A hub motor's axle lies in an open slot in the end of a wheel arm. This piece closes the slot and stops the axle from turning.

- Arm end face: 30 wide, 40 high, with the axle across its middle.
- Axle: 16 mm in diameter with a 9 mm bore for its leads, and one flat 6.5 mm from its axis, 9.3 mm high. The flat stands 0.5 mm proud of the end face and must take all the pressure.
- Four M5 threads in the end face, ±8 mm across and ±13 mm up from its middle.
- Motor torque: 10 N m peak, in both directions, at every start and stop.
- The screws may be tightened to 2 N m only, because the axle's wall under the flat is 2 mm thick.
- The wheel's rim turns 20.5 mm from the arm's mid-plane.
- Indoors, near a floor that is mopped.
- 600 a year.

The piece is a small beam: four screws pull its ends and the axle's flat holds up its middle. A flat plate is enough, cut by laser, tumbled and zinc plated against mop water.

At 2 N m each M5 screw pulls about 2/(0.2 × 0.005) = 2,000 N, so 8 kN presses on the flat. To turn, the axle would have to lift the plate on the edge of its flat, 4.7 mm from the middle. That takes 37 N m, against 10 from the motor.

The same pull bends the plate. With the pressure spread over the flat, the middle sees 4,000 × (13 − 2.3) = 43 N m. A section 30 wide and 6 thick has 180 mm³, which gives about 240 MPa. Mild steel S235 would yield, so I take S355. The plate bends by a few hundredths of a millimetre, and the 0.5 mm gap stays open.

The outline follows the arm's end, 30 × 40, with 3 mm corners. The holes are 5.5 mm.

The model, in build123d:

```python
"""Axle clamp."""

from build123d import *

CLEAR = {3: 3.4, 4: 4.5, 5: 5.5, 6: 6.6, 10: 10.5}  # clearance holes


def mirrored(*points):
    return [(s * x, y) for x, y in points for s in (1, -1)]


def quartered(x, y):
    return mirrored((x, -y), (x, y))


ARM_T = 30
ARM_W = 40
CLAMP_T = 6
CLAMP_HOLES = quartered(8, 13)

with BuildPart() as clamp:
    with BuildSketch():
        RectangleRounded(ARM_T, ARM_W, 3)
        with Locations(*CLAMP_HOLES):
            Circle(CLEAR[5] / 2, mode=Mode.SUBTRACT)
    extrude(amount=CLAMP_T)

result = clamp.part
```
